This part holds a right-angle reducer over a chain drive in an electric carrier.

Datum: the reducer's output axis and the vertical middle plane of the track unit. The reducer's mounting face is vertical, 88 mm outboard of that plane, with a 60 mm pilot 4 mm long and four M8 threads on a 70 mm square. The support surface is horizontal, 99.5 mm below the axis. It has M8 threads 72.5 mm inboard and 68 mm outboard of the plane, each 54 mm fore and aft of the axis. Two 3 mm gussets, 90 x 90 mm, will be welded inside the corner, 66.5 mm either side of the axis.

The chain runs 122 mm outboard and pulls straight down with up to 3.3 kN. Fitters must be able to raise the reducer in small steps to set the chain, without levers. Dusty air, some damp. 600 a year.

Two faces at right angles call for one bend, so this is an L of 5 mm S355, laser cut and folded, then zinc plated with its gussets.

The upright lies against the reducer's face. Its 60.3 mm bore fits round the pilot, so the pilot can take the chain's pull, and the four screws hold the reducer against tilting. The chain acts 31.5 mm outside the upright, which makes 3.3 kN x 31.5 = 104 N m. Over a width of 144 mm that is about 175 MPa before the gussets help. They stand inside that width, and above them the upright tapers to 97 mm.

The foot has four 10 mm holes for its M8 screws, whose extra room eases lining up the chain. Beside them, four M8 threads take jack screws that lift the bracket for shims. The bore's centre is 98.5 mm above the foot's underside, which leaves room for a first shim of 1 mm. A 103 x 76 mm window is cut in the foot's middle.

CAD program (FreeCAD, mm):

```python
"""Gear bracket. The reducer's pilot takes the pull of the chain.

Its origin is on the foot's underside, 98.5 mm below the reducer's output axis, in the middle plane of the track unit; x points outboard and z up.
"""

import math

import FreeCAD as App
import Part
from FreeCAD import Vector

SIDES = LEFT, RIGHT = -1, 1
X, Y, Z = Vector(1, 0, 0), Vector(0, 1, 0), Vector(0, 0, 1)
CLEAR = {3: 3.4, 4: 4.5, 5: 5.5, 6: 6.6, 8: 9, 10: 11, 12: 13.5, 16: 16.3, 22: 22.3}  # ISO 273; panel holes for M16 and M22
FRAME_Z = 460
SHELF_BOLT_Y = 54
GEAR_BOLTS, GEAR_JACKS = ([Vector(u, k * SHELF_BOLT_Y, 0) for u in us for k in SIDES] for us in ((-72.5, 68), (-50, 48)))
GEAR_Z = 561.5
GEAR_FACE_U = 88
GEAR_BOLT = 35
GEAR_PILOT = 60
BRACKET_T = 5
BRACKET_W = 144
SHIM_T = 1
GUSSET_H = 90
SHEET = 2


def square(a, b=None):
    return [(i * a, k * (b or a)) for i in SIDES for k in SIDES]


def block(x, y, z, radius):
    """A box with rounded upright edges."""
    box = Part.makeBox(x[1] - x[0], y[1] - y[0], z[1] - z[0], Vector(x[0], y[0], z[0]))
    upright = [e for e in box.Edges if e.BoundBox.XLength < 0.01 and e.BoundBox.YLength < 0.01]
    return box.makeFillet(radius, upright)


def about(size, middle=0):
    return middle - size / 2, middle + size / 2


def holes(points, d, way=Z):
    return [Part.makeCylinder(d / 2, 4000, p - way * 2000, way) for p in points]


def folded(start, outer, top, t, span, radius=1):
    """Sheet with a foot and an upright, bent with an inside radius of so many thicknesses."""
    y = span[0]
    inside, outside = radius * t, (radius + 1) * t
    cx, cz = outer - outside, outside

    def bend(r):
        middle = Vector(cx + r * math.sqrt(0.5), y, cz - r * math.sqrt(0.5))
        return Part.Arc(Vector(cx, y, cz - r), middle, Vector(cx + r, y, cz)).toShape()

    def line(a, b):
        return Part.LineSegment(Vector(a[0], y, a[1]), Vector(b[0], y, b[1])).toShape()

    wire = Part.Wire([
        line((start, 0), (cx, 0)),
        bend(outside),
        line((outer, cz), (outer, top)),
        line((outer, top), (outer - t, top)),
        line((outer - t, top), (outer - t, cz)),
        bend(inside),
        line((cx, t), (start, t)),
        line((start, t), (start, 0)),
    ])
    return Part.Face(wire).extrude(Y * (span[1] - span[0]))


high, outer, half = GEAR_Z - FRAME_Z - SHEET - SHIM_T, GEAR_FACE_U + BRACKET_T, BRACKET_W / 2
bracket = folded(-86, outer, high + 50, BRACKET_T, about(BRACKET_W), 1.5)

cuts = []
for k in SIDES:
    corner = [Vector(0, k * (half + 1), BRACKET_T + GUSSET_H + 3), Vector(0, k * (half + 1), high + 51), Vector(0, k * 48, high + 51)]
    cuts.append(Part.Face(Part.makePolygon(corner + corner[:1])).extrude(X * (outer + 1)))
cuts.append(block((-58, 45), about(76), (0, BRACKET_T), 15))
cuts += holes(GEAR_BOLTS, 10)
cuts += holes(GEAR_JACKS, 8)
cuts += holes([Vector(0, 0, high)], GEAR_PILOT + 0.3, X)
cuts += holes([Vector(0, y, high + z) for y, z in square(GEAR_BOLT)], CLEAR[8], X)
for cutter in cuts:
    bracket = bracket.cut(cutter)

result = bracket
Part.show(result)
```
